Inside a robot's shoulder joint, a harness about 15 mm thick comes out of a hollow trunnion and then swings with the arm. It needs a fixed point to be tied to, just where the swinging starts.

The trunnion's end face has a 92 mm opening, with two M3 threads 82 mm apart on an upright line 19 mm behind the joint axis. They are in two lugs, 9 mm wide, that reach into the opening from above and below. Hold the harness upright, with its centre within 1 mm of the axis fore and aft, 17 mm below it and 16 mm out from the face. The arm's cover passes 27 mm outside that face, and a motor ends 2 mm inside it. Leads must still get through the opening beside your part.

The harness tugs with up to 15 N, in any direction, at every stroke. An assembler ties it with one hand. We build 3,000 robots a year, each with one of these.

A narrow strip across the opening blocks the least room, so the foot is 92 × 10 mm with a 3.4 mm hole near each end. At 3,000 a year it is stamped and bent from 2 mm DC01, then zinc plated.

One tongue, 8 mm wide, is bent up to stand 19 mm out from the face, 8 mm inside the cover. It sits 24.5 mm from the foot's middle. Its head widens into a T, 22 mm across. A tie round one arm of the T can't slip off outward, and it holds the harness 7.5 mm to one side of the tongue, which is the 17 mm below the axis that was asked for. The bend brings the tongue forward of the foot, so the harness lies against it almost on the joint axis.

The tongue's root, where it leaves the foot, is 14 mm behind the harness's centre and 15 mm below it in height over the face, so the worst tug has a lever of √(14² + 15²) = 20.5 mm. 15 N × 20.5 mm on 8 × 2² / 6 = 5.3 mm³ gives 58 MPa, and the sharp corners beside the root raise that by about half, to 87 MPa. Mild steel takes this at every stroke: with a tensile strength of 270 MPa, DC01 lasts at about 0.45 × 270 = 120 MPa to and fro.

Sheet of 1.5 mm would be too thin. The lever is then 20 mm and the section 8 × 1.5² / 6 = 3 mm³, which gives 100 MPa, or 150 MPa at the corners: about a quarter over what the steel can bear for good.

CAD program (CadQuery, mm):

```python
"""Cable bridge. Holds the harness just below the joint axis, upright and in the plane in which its loop swings.
z = 0 is the trunnion's end face, x points forward and y down; the origin is midway between the two screws, 19 mm behind the joint axis"""

import cadquery as cq

SHEET = 2  # in 1.5 the tongue's root would crack in time under the harness's tugs
CLEAR = {3: 3.4, 4: 4.5, 5: 5.5}

BRACKET_ROOT = 7.5
BRACKET_POST = (8, 19)
BRACKET_HEAD = (22, 5)
BRIDGE_SPAN = 82
BRIDGE_FOOT = (10, 92)
BRIDGE_POST_AT = 24.5

foot = BRIDGE_FOOT
span = BRIDGE_SPAN
height = BRACKET_POST[1]
post_at = BRIDGE_POST_AT

width, root = BRACKET_POST[0], BRACKET_ROOT

bracket = (
    cq.Workplane("XY")
    .box(*foot, SHEET, centered=(True, True, False))
    .edges("|Z")
    .fillet(2)
    .faces(">Z")
    .workplane(origin=(0, 0, 0))
    .pushPoints([(0, -span / 2), (0, span / 2)])
    .hole(CLEAR[3])
)

side = (
    cq.Workplane("XZ", origin=(0, post_at, 0))
    .moveTo(0, 0)
    .lineTo(root, 0)
    .tangentArcPoint((root + 2 * SHEET, 2 * SHEET), relative=False)
    .lineTo(root + 2 * SHEET, height)
    .lineTo(root + SHEET, height)
    .lineTo(root + SHEET, 2 * SHEET)
    .tangentArcPoint((root, SHEET), relative=False)
    .lineTo(0, SHEET)
    .close()
    .extrude(width / 2, both=True)
)

head = (
    cq.Workplane("YZ", origin=(root + SHEET, post_at, height - BRACKET_HEAD[1] / 2))
    .rect(*BRACKET_HEAD)
    .extrude(SHEET)
    .edges("|X")
    .fillet(1)
)

result = bracket.union(side).union(head)
```
